- **Job:** backbone of a small quadcopter's fuselage. It carries four arms, the circuit board and the battery, and forms the side walls.
- **Datum:** x from the centreline, y rearward from midway between the front and rear arms, z up from the floor (mm).
- **Arms:** they enter from below at 42° to the cross axis and rise 2° inward. Each root is about 17 wide, flat roof at z 35.3 over two screw bosses at x ±17, y ±17.2 and ±27.6. Four wires leave each root upward.
- **Circuit board:** 27 wide, y −33.5 to 17.8, underside at z 30.8, holes at x ±10.4, y −29.8 and 14.7. Battery plug, 10 × 4.6, hanging at y −16.4; power switch at (0, −23.8), pressed down.
- **Battery:** 27.5 wide, top at z 27, front at y −12.9; slides out rearward.
- **Canopy bosses:** (±12.3, −38.5) and (±10, 41).
- **Belly:** closes the battery bay and bears the pack from beneath. Six screws from below, at (±6, −38.7), (±17, 0) and (±17, 42), into bosses that end at z 22.4.
- **Nose:** meets the frame at y −43; its two lugs lie on the towers for the front canopy bosses, at z 31.1.
- **WiFi board:** 24 × 14, taped under the deck at y −28; its four wires rise through the deck just ahead of the circuit board.
- **Load:** 60 N upward on a foot, 89 outboard of the arm's bosses.
- **Quantity:** 50,000 a year.

One piece has to place arms, board and battery to each other, so I make it a single ABS injection moulding: drafted side walls, 1.3 mm thick at the waist, tied by a 1.1 mm deck between battery and board.

A foot load of 60 N at 89 mm puts 5.3 N m into a root. Each arm therefore gets a hood with a 1.6 mm roof, open downward. A tapered spigot, 3.7 mm across and 1 mm high, surrounds each screw hole, and the pair fixes the arm's angle. A notch in the hood, open toward the board, lets the wires up.

Board posts rise from the deck, and another stands under the power switch to take the finger's force. A pocket below the deck backs the battery plug in both directions, so plugging and pulling hardly load its solder joints. The pack stops on pillars beside the plug's blades, and two rails leave the pack 0.1 mm of lift. The bay's mouth is chamfered to lead the pack in.

CAD program (build123d, mm):

```python
"""Frame."""

import functools
import math
from build123d import *

WALL = 1.1
DRAFT = 0.6
SLOPE = math.tan(math.radians(DRAFT))
PILOT, CLEAR, BOSS, COUNTERBORE, TOWER = 1.4, 1.9, 3.6, 3.7, 5.6
ROTOR_PITCH = 142.5
ARM_ANGLE, ARM_DROOP = 42, 2  # to the cross axis; each rotor leans outward by the droop
ARM_Z = 28.3  # height of the arm's widest line at the rotor axis
CORNERS = [(1, -1), (-1, -1), (-1, 1), (1, 1)]  # rotors 1 to 4: A clockwise, B, A, B
PLAN = [(0, -58), (5.5, -57.2), (10.7, -54.6), (14.2, -49.8), (17.2, -43), (19.6, -30), (20.6, -16), (20.9, 0), (20.8, 18), (20.4, 34), (19.4, 48.5)]
TAIL_Y, TAIL_R = 54.5, 4
TAIL_ARC = (PLAN[-1][0] ** 2 / (TAIL_Y - PLAN[-1][1]) + TAIL_Y - PLAN[-1][1]) / 2
WAIST_Z = 30.7  # widest line of the side walls
NOSE_Y = -43
SKIRT = [(NOSE_Y - 1, 23.7), (-31, 21.2), (-18, 20), (60, 20)]  # lower edge of the side walls: y, z
ACROSS = (0, 0.2, 0.42, 0.64, 0.85, 1)
CANOPY = [  # y, half width, heights at the shares ACROSS of it
    (-61, 13.0, (37.3, 36.8, 35.0, 32.7, 31.2, 30.0)),
    (-55, 13.5, (39.0, 38.5, 36.6, 34.2, 32.7, 31.1)),
    (-47, 15.6, (41.1, 40.4, 38.1, 36.9, 35.1, 32.6)),
    (-38, 18.4, (43.1, 42.4, 40.3, 39.8, 38.0, 35.2)),
    (-27, 19.9, (45.1, 44.5, 43.0, 42.6, 41.2, 39.2)),
    (-14, 20.7, (47.0, 46.6, 45.5, 44.8, 43.6, 42.0)),
    (0, 20.9, (48.1, 47.8, 46.9, 45.9, 44.7, 43.4)),
    (15, 20.9, (48.4, 48.1, 47.2, 46.1, 44.9, 43.8)),
    (30, 20.6, (47.7, 47.4, 46.6, 45.6, 44.5, 43.5)),
    (44, 20.0, (46.2, 45.9, 45.2, 44.3, 43.3, 42.4)),
    (58, 19.0, (43.6, 43.4, 42.7, 41.9, 41.0, 40.0)),
]
CANOPY_RIM = (1.5, 1.5, 1.5, 1.6, 2.1, 1.0)  # the seam lies so far under the skin
BUTTON_Y = -23.8
SIDE_WALL = 1.3  # at the waist
DECK = (27.25, 28.35)  # under and upper face
HOOD_X = 14
HOOD_T = 1.6
ROOT_SCREW_X, ROOT_SCREW_PITCH = 16.8, 10.4  # two screws, one behind the other, draw each arm up into its socket
ROOT_SCREW = (8, 2, 1.66, 1.6, 3.8)  # thread-forming: length, diameter, height of the head, point, head
ROOT_CLEAR = 2.2
SPIGOT_D = 3.7
SPIGOT_H = 1
SPIGOT_TAPER = 5
LEAD_EXIT, LEAD_EXIT_D = 1, 3.4  # the leads rise through arm and hood so far inboard of the screws
SOCKET_PLAY = 0.15
COLLAR = [(-0.5, 2.3), (0.2, 1.3), (0.8, 0.85)]  # the blend round each arm's root: out from the side wall, proud of the arm
CANOPY_SCREWS = [(12.3, -38.5, 29.4), (10, 41, 36.6)]  # x, y, seat of the head
NEST, NEST_D, LEAD_IN = 0.6, BOSS + 0.2, 0.3  # how a boss sits in its mate
BELLY_SCREWS, BELLY_SEAT = [(6, -38.7), (17, 0), (17, 42)], 21.3
LEAD_HOLE = ((-3.5, 3.5), (-38.3, -34.6))
BOARD_Z = 30.8
BOARD_SCREWS = [(10.4, -29.8), (10.4, 14.7)]
PACK_FRONT = -12.9
PACK_HALF = 13.75
PACK_Z = (15.8, 27)
PACK_PLAY = 0.25
PACK_RAIL_X, PACK_LIFT, PACK_CHAMFER = 12.2, 0.1, 0.7  # rails under the deck, the play beneath them; lead-in of pack and bay
CONTACT_PITCH = 5
CONTACT_Z = 23.4
BLADE_PLUG = (10, 4.6)
BLADE_L = 4.8
CONTACT_Y = PACK_FRONT - WALL - 0.1 - BLADE_PLUG[1] / 2
ARM_ROWS = [(-86, 8.9, 4.4, 7.4), (-6, 5.9, 4.4, 4.5)]  # x, half width, height over and under the seam
ARM_R, ARM_LEAN = 3.2, 9  # corner radius; lean of the flanks
ROOT_X = (ROOT_SCREW_X - ROTOR_PITCH / 2) / math.cos(math.radians(ARM_ANGLE))
ARM_TOP = ARM_ROWS[0][2]


def pin(d, z0, z1, at=(0, 0), draft=DRAFT):
    """A round pin or hole, d across at z0, that narrows by its draft toward z1."""
    plane = Plane((*at, z0), x_dir=(1, 0, 0), z_dir=(0, 0, z1 - z0))
    if not draft:
        return Solid.make_cylinder(d / 2, abs(z1 - z0), plane)
    return Solid.make_cone(d / 2, d / 2 - abs(z1 - z0) * math.tan(math.radians(draft)), abs(z1 - z0), plane)


def rib(xs, ys, z0, z1, draft=DRAFT, r=0):
    """A block, xs by ys at z0, that narrows by its draft toward z1."""
    with BuildPart() as block:
        with BuildSketch(Plane.XY.offset(z0)):
            with Locations((sum(xs) / 2, sum(ys) / 2)):
                Rectangle(abs(xs[1] - xs[0]), abs(ys[1] - ys[0]))
            if r:
                fillet(vertices(), r)
        extrude(amount=z1 - z0, taper=draft)
    return block.part


def slab(plane, points, half):
    """A polygon on a plane, drawn out to both sides."""
    with BuildPart() as block:
        with BuildSketch(plane):
            with BuildLine():
                Polyline(*points, close=True)
            make_face()
        extrude(amount=half, both=True)
    return block.part


def paired(places):
    """Each place, and its image across the middle."""
    return [(side * x, *rest) for x, *rest in places for side in (1, -1)]


def plan(z, inset, rake=0.0):
    """The fuselage's outline at one height."""
    half = []
    for k, (x, y) in enumerate(PLAN):
        before, after = PLAN[k - 1] if k else (-PLAN[1][0], PLAN[1][1]), PLAN[min(k + 1, len(PLAN) - 1)]
        inward = Vector(before[1] - after[1], after[0] - before[0]).normalized()
        back = rake * (WAIST_Z - z) * max(0, (NOSE_Y - 4 - y) / (NOSE_Y - 4 - PLAN[0][1]))
        half.append((x + inward.X * inset, y + inward.Y * inset + back - inset * (k == len(PLAN) - 1)))
    points = [(-x, y) for x, y in half[:0:-1]] + half
    with BuildSketch(Plane.XY.offset(z)) as outline:
        with BuildLine():
            Spline(*points)
            ThreePointArc(points[-1], (0, TAIL_Y - inset), points[0])
        make_face()
        fillet([v for v in vertices() if v.Y > 0], TAIL_R - inset)
    return outline.sketch.face().outer_wire()


@functools.cache
def prism(inset, at, lean, rake=0.0, span=(10, 52)):
    """The outline drawn upright: so far inset at the height at, and leaning outward by lean degrees."""
    return Solid.make_loft([plan(z, inset - (z - at) * math.tan(math.radians(lean)), rake) for z in span], ruled=True)


@functools.cache
def hull(inset=0.0):
    """The side walls' skin, widest at the waist."""
    return Solid.make_loft([plan(z, inset + abs(z - WAIST_Z) * SLOPE) for z in (10, WAIST_Z, 52)], ruled=True)


@functools.cache
def dome(under=(0,) * len(ACROSS), level_rim=False):
    """All that lies beneath the canopy's skin, or beneath a surface so far under it."""
    wires = []
    for y, half, heights in CANOPY:
        side = [(share * half, z - less) for share, z, less in zip(ACROSS, heights, under)]
        (x0, z0), (x1, z1) = side[-2:]
        side.append((x1 + 3, z1 - (0.3 if level_rim else 4 * (z0 - z1) / (x1 - x0))))
        points = [(-x, y, z) for x, z in side[:0:-1]] + [(x, y, z) for x, z in side]
        feet = [points[-1], (26, y, 5), (-26, y, 5), points[0]]
        wires.append(Wire([Edge.make_spline(points, parameters=list(range(len(points)))), *(Edge.make_line(a, b) for a, b in zip(feet, feet[1:]))]))
    return Solid.make_loft(wires)


def seam(lift=0.0):
    """All that lies beneath the seam of the canopy."""
    return dome(tuple(less - lift for less in CANOPY_RIM), True)


def arm_place(k):
    sx, sy = CORNERS[k]
    heading = math.degrees(math.atan2(sy * math.sin(math.radians(ARM_ANGLE)), sx * math.cos(math.radians(ARM_ANGLE))))
    return Pos(sx * ROTOR_PITCH / 2, sy * ROTOR_PITCH / 2, ARM_Z) * Rot(0, 0, heading) * Rot(0, ARM_DROOP, 0)


@functools.cache
def beam(side, inset=0.0, past=0.0):
    """The arm above (1) or below (-1) its seam, so far inside its skin, and reaching so far past the seam."""
    wires = []
    for x, half, high, low in ARM_ROWS:
        top, lean = (high if side > 0 else low) - inset, math.tan(math.radians(ARM_LEAN))
        flank = [(half - inset, -past), (half - inset, 0)] if past else [(half - inset, 0)]
        flank = [(y + SLOPE * -z, z) for y, z in flank] + [(half - inset - top * lean, top)]
        with BuildSketch(Plane.YZ.offset(x)) as section:
            Polygon(*[(side * y, side * z) for y, z in flank + [(-y, z) for y, z in flank[::-1]]], align=None)
            fillet([v for v in vertices() if side * v.Y > top - 0.01], ARM_R - inset)
        wires.append(section.sketch.face().outer_wire())
    return Solid.make_loft(wires, ruled=True)


def swelling(side, stations):
    """A blend on one side of the arm's seam, through sections on the given planes that stand so far proud of the arm."""
    cuts = [(beam(side, -proud) & Face.make_rect(60, 60, plane)).face().outer_wire() for plane, proud in stations]
    return Solid.make_loft(cuts)


def nest(z, at, way=1):
    """The seat for the tip of a boss, with its lead-in."""
    return [pin(NEST_D, z, z + 2 * way, at, 0), pin(NEST_D + LEAD_IN, z + NEST * way, z + (NEST - LEAD_IN) * way, at, 27)]


def beyond_hood(side):
    return slab(Plane.XZ, [(side * (HOOD_X - 0.2), 15), (side * 40, 15), (side * 40, 45), (side * (HOOD_X + 0.25), 45)], 60)


def arm_socket(k, wall=0.0, more=0.0):
    """The room for an arm's root, open downward; with wall, the hood over it, whose roof is thicker by more."""
    return (arm_place(k) * Pos(0, 0, more - SOCKET_PLAY) * beam(1, -SOCKET_PLAY - wall, 14)) & beyond_hood(CORNERS[k][0])


def hand_of(k):
    return -CORNERS[k][0] * CORNERS[k][1]


def root_screws(hand):
    """In the arm's frame; they stand in a line along the fuselage."""
    return [tuple(Vector(ROOT_X, 0) + Vector(0, side * ROOT_SCREW_PITCH / 2).rotate(Axis.Z, hand * ARM_ANGLE))[:2] for side in (1, -1)]


def lead_exit(hand):
    """A notch through the roofs of arm and hood, open toward the board, in the arm's frame."""
    r = LEAD_EXIT_D / 2
    return Pos(ROOT_X - LEAD_EXIT, 0, 0) * Rot(0, 0, hand * ARM_ANGLE) * rib((-6, r), (-r, r), ARM_TOP + HOOD_T + 0.3, ARM_TOP - WALL - 0.5, 2.6, r - 0.2)


def collar(k):
    """Blends the side wall into an arm."""
    sx, sy = CORNERS[k]
    crossings = [max(hull().find_intersection_points(Axis((0, sy * y, WAIST_Z), (sx, 0, 0))), key=lambda hit: sx * hit[0].X)[0] for y in (14, 37)]
    along = (crossings[1] - crossings[0]).normalized()
    wall = Plane((crossings[0] + crossings[1]) / 2, x_dir=along, z_dir=along.cross(Vector(0, 0, sx * sy)))
    stations = [(Plane(arm_place(k).inverse() * wall.offset(out).location), proud) for out, proud in COLLAR]
    return [arm_place(k) * swelling(side, stations) for side in (1, -1)]


def plug_pocket():
    """The battery plug's way down through the deck, and that of its blades."""
    (wide, deep), blades, span = BLADE_PLUG, CONTACT_PITCH / 2 + 0.8, (DECK[1] + 0.5, CONTACT_Z - 3)
    return [rib((-wide / 2 - 0.2, wide / 2 + 0.2), (CONTACT_Y - deep / 2 - 0.11, CONTACT_Y + deep / 2 + 0.11), *span),
            rib((-blades, blades), (CONTACT_Y, CONTACT_Y + deep / 2 + BLADE_L + 0.4), *span)]


def bay_lead_in(inset, z, rise):
    """Chamfers the roof or the floor of the battery bay along the tail."""
    edge, bay = TAIL_ARC - inset, PACK_HALF + PACK_PLAY
    with BuildPart() as funnel:
        with BuildSketch(Plane.XZ):
            Polygon((edge - 1.4, z), (edge + 1.4, z + 2 * rise), (edge + 1.4, z - rise), (edge - 1.4, z - rise), align=None)
        revolve(axis=Axis.Z)
    return (Pos(0, TAIL_Y - TAIL_ARC, 0) * funnel.part) & rib((-bay, bay), (44, 60), 10, 30, 0)


under, upper = DECK
bay = PACK_HALF + PACK_PLAY
with BuildPart() as frame:
    add(hull() & seam())
    add(slab(Plane.YZ, [(NOSE_Y + 0.1, SKIRT[0][1] - 0.2), *SKIRT[1:], (60, 55), (NOSE_Y + 0.26, 55), (NOSE_Y, WAIST_Z)], 30), mode=Mode.INTERSECT)
    add(prism(SIDE_WALL, WAIST_Z, DRAFT, span=(upper, 55)), mode=Mode.SUBTRACT)
    add(prism(SIDE_WALL, under, -DRAFT, span=(12, under)), mode=Mode.SUBTRACT)
    add(rib((-bay - 0.15, bay + 0.15), (46, 60), 15, under), mode=Mode.SUBTRACT)  # mouth of the battery bay
    add(bay_lead_in(0, under, PACK_CHAMFER), mode=Mode.SUBTRACT)
    above_deck = hull(SIDE_WALL / 2) & rib((-30, 30), (-60, 60), under, 50, 0)
    for k in range(4):
        arm, screws = arm_place(k), root_screws(hand_of(k))
        add([half & seam(-0.05) for half in collar(k)])
        add(arm_socket(k, WALL, HOOD_T - WALL) & above_deck)
        add(arm_socket(k), mode=Mode.SUBTRACT)
        add(arm * lead_exit(hand_of(k)), mode=Mode.SUBTRACT)
        for at in screws:
            add(arm * pin(SPIGOT_D, ARM_TOP + 0.1, ARM_TOP - SPIGOT_H, at, SPIGOT_TAPER))
            add(arm * pin(ROOT_CLEAR + 0.3, ARM_TOP + HOOD_T + 0.1, ARM_TOP - SPIGOT_H - 0.1, at, 2.6), mode=Mode.SUBTRACT)
            add(arm * pin(ROOT_SCREW[4] + 0.8, ARM_TOP + HOOD_T + 6, ARM_TOP + HOOD_T, at, 2.6), mode=Mode.SUBTRACT)
    for x, y, seat in paired(CANOPY_SCREWS):
        add(pin(TOWER + 0.5, upper, seat + WALL + NEST, (x, y)))
        add(pin(COUNTERBORE + 0.2, under, seat, (x, y)), mode=Mode.SUBTRACT)
        add(pin(CLEAR, seat, seat + WALL, (x, y), 0), mode=Mode.SUBTRACT)
        add(nest(seat + WALL, (x, y)), mode=Mode.SUBTRACT)
    for x, y in paired(BELLY_SCREWS):
        if abs(x) > bay:
            add(rib((x - math.copysign(BOSS / 2, x), 1.5 * x), (y - BOSS / 2, y + BOSS / 2), under, BELLY_SEAT + WALL, r=1.7) & hull(0.6))
        else:
            add(pin(BOSS, under, BELLY_SEAT + WALL, (x, y)))
        add(pin(PILOT, BELLY_SEAT + WALL, under, (x, y)), mode=Mode.SUBTRACT)
    for x, y in paired(BOARD_SCREWS):
        add(pin(BOSS, upper, BOARD_Z, (x, y)))
        add(pin(PILOT, BOARD_Z, under - 0.1, (x, y)), mode=Mode.SUBTRACT)
    add(pin(2.4, upper, BOARD_Z, (0, BUTTON_Y)))  # takes the finger's force under the switch
    half, (front, back) = BLADE_PLUG[0] / 2 + 0.1, (CONTACT_Y + side * (BLADE_PLUG[1] / 2 + 0.03) for side in (-1, 1))
    add(rib((-half - WALL - 0.1, half + WALL + 0.1), (front - WALL, PACK_FRONT - 0.5), under, CONTACT_Z - 2))  # a pocket backs the battery plug both ways
    for side in (1, -1):
        add(rib((side * 3, side * 9.5), (back + 0.02, PACK_FRONT), under, CONTACT_Z - 2))  # the pack stops here
        add(rib((side * 8.4, side * 9.5), (front - WALL, back + 0.5), under, CONTACT_Z - 2))
        add(slab(Plane.YZ.offset(side * PACK_RAIL_X), [(PACK_FRONT, under), (PACK_FRONT, PACK_Z[1] + PACK_LIFT), (47, PACK_Z[1] + PACK_LIFT), (49, under)], 0.5))
    add(plug_pocket(), mode=Mode.SUBTRACT)
    add(rib(*LEAD_HOLE, under, upper, 0, 1.5), mode=Mode.SUBTRACT)  # for the WiFi lead

result = frame.part
```
